The camera of a zoom head must be centred on the picture by hand, once, and then stay there. This tube spaces it from the lens housing and holds the adjustment. Lengths run from its front end.

- Lens housing: 58 mm across, male thread 54 x 0.75, 6.5 mm long, with a shoulder for the tube's front end.
- Camera collar: its flange, 51.5 mm across, rests on the tube's rear end at 55.5 mm. Its neck reaches 9 mm into the tube, is 44 mm across at the tip and narrows toward the flange in a cone.
- The collar must shift 1 mm in every direction across the axis. M3 thumb screws bear on the cone at 51 mm.
- Collar and camera weigh 0.17 kg.
- Keep light out and the inside dark. 200 a year.

Three screws at 120° can push the collar any way and hold it without play. Because they bear on the cone, they also draw the flange against the tube's end, which keeps the camera square.

The last 10 mm are bored to 46 mm, 1 mm more all round than the neck. That leaves a 6 mm wall, all of it thread for the M3 screws. Even with the collar fully to one side, its flange overlaps the end face by about 1.1 mm, so no light gets in.

Ahead of that the bore opens to 53 mm. The 2.5 mm wall is stiff enough for 0.17 kg and saves about 55 g. The front 8 mm carry the 54 mm thread with a relief at its end.

The tube is turned from aluminium 6061-T6 tube, 58 mm outside, and black anodised. The screw holes are drilled in a jig.

The model, in FreeCAD:

```python
"""Rear tube."""

import math
import FreeCAD as App
import Part
from FreeCAD import Vector

EDGE = 0.3
RELIEF = 1.5
PLATE_T = 9
TUBE_D = 58
BLOCK_L = 26
BLOCK_NECK = 7
X_RELAY = PLATE_T + BLOCK_L + BLOCK_NECK
RELAY_L = 19.5
TUBE_THREAD = (54, 0.75)
SEAM_EDGE = 0.6
X_TUBE, TUBE_L, TUBE_MOUTH, TUBE_END, CENTRING = X_RELAY + RELAY_L, 55.5, 8, 10, 1
DOVETAIL_D = 44
X_THUMB, THUMB_ANGLES = 112.5, (180, 60, 300)


def polar(radius, angle):
    return radius * math.cos(math.radians(angle)), radius * math.sin(math.radians(angle))


r_out = TUBE_D / 2
r_thread = TUBE_THREAD[0] / 2
r_relief = (TUBE_THREAD[0] + 0.2) / 2
r_bore = 53 / 2
r_end = (DOVETAIL_D + 2 * CENTRING) / 2
z_end = TUBE_L - TUBE_END

# Half section (radius, z): up the outside, then back down the bore
points = [
    (r_out - SEAM_EDGE, 0),
    (r_out, SEAM_EDGE),
    (r_out, TUBE_L - SEAM_EDGE),
    (r_out - SEAM_EDGE, TUBE_L),
    (r_end + EDGE, TUBE_L),
    (r_end, TUBE_L - EDGE),
    (r_end, z_end + EDGE),
    (r_end + EDGE, z_end),
    (r_bore, z_end),
    (r_bore, TUBE_MOUTH + EDGE),
    (r_bore + EDGE, TUBE_MOUTH),
    (r_relief, TUBE_MOUTH),
    (r_relief, TUBE_MOUTH - RELIEF),
    (r_thread, TUBE_MOUTH - RELIEF),
    (r_thread, EDGE),
    (r_thread + EDGE, 0),
]
half = Part.Face(Part.makePolygon([Vector(r, 0, z) for r, z in points + points[:1]]))
tube = half.revolve(Vector(0, 0, 0), Vector(0, 0, 1), 360)

for angle in THUMB_ANGLES:
    hole = Part.makeCylinder(3 / 2, TUBE_D, Vector(0, 0, X_THUMB - X_TUBE), Vector(*polar(1, angle), 0))  # M3
    tube = tube.cut(hole)

result = tube
Part.show(result)
```
